In a climbing belt drive, two rollers press a toothed belt round its pulley. Design the roller.

- Belt: HTD 5M, 25 mm wide, steel cords. Its smooth back runs on the roller. It mustn't bend backward round less than 60 mm diameter.
- The pulley's axis is 55.8 mm from the roller's; its flanges are 46 mm across and guide the belt.
- Two sealed 6000 bearings (10 x 26 x 8) carry the roller. A sleeve 10.8 mm long separates their inner rings, and one screw clamps rings and sleeve together.
- The belt turns 109 degrees round the roller with up to 825 N of tension, at 1.3 m/s.
- The belt's middle lies 14 mm from the outer face of the first bearing.
- Plastics dust and oil mist; 480 a year.

The belt fixes the diameter from below and the pulley's flange from above: 60 mm is the smallest allowed bend and leaves 55.8 - 30 - 23 = 2.8 mm to the flange. The roller is 29 mm wide, 2 mm more than the belt on each side, and plain, because the pulley already guides the belt.

At full tension the load is 2 x 825 x sin 54.5° = 1.34 kN, shared by the two bearings. Both sit in 25.99 mm bores, a light press fit on their outer rings. Between them the bore narrows to 22 mm and leaves a shoulder 10.6 mm wide. That is 0.2 mm less than the sleeve, so the clamping force runs through sleeve and inner rings and can't squeeze the balls sideways.

The roller is turned from 6061 bar, which keeps its inertia low, and the second seat is bored in soft jaws to run true with the first. Anodising resists wear from the belt.

The part in OpenSCAD (millimetres):

```openscad
// Idler 5M. z runs along its axis: the first bearing's outer face lies at z = 13, the belt's middle at z = 27.

$fn = 96;

LEAD_IN = 0.5;
PRESS = 0.01;
BEARING_6000_D = 26;
BEARING_6000_W = 8;
BELT_5M_IDLER = 60;
IDLER_Z = [12.5, 41.5];
IDLER_BEARINGS = [13, 31.8];
IDLER_BORE = 22;
IDLER_FLOAT = 0.2;

// Revolves a profile of [diameter, z] about Z.
module turned(points) {
    rotate_extrude()
        polygon([for (p = points) [p[0] / 2, p[1]]]);
}

module roller() {
    z0 = IDLER_Z[0];
    z1 = IDLER_Z[1];
    d = BELT_5M_IDLER;
    c = LEAD_IN;
    bore = BEARING_6000_D - PRESS;
    a = IDLER_BEARINGS[0] + BEARING_6000_W;
    b = IDLER_BEARINGS[1] - IDLER_FLOAT;

    turned([
        [bore + 2 * c, z0], [d - 2 * c, z0], [d, z0 + c],
        [d, z1 - c], [d - 2 * c, z1], [bore + 2 * c, z1],
        [bore, z1 - c], [bore, b], [IDLER_BORE, b],
        [IDLER_BORE, a], [bore, a], [bore, z0 + c]
    ]);
}

roller();
```
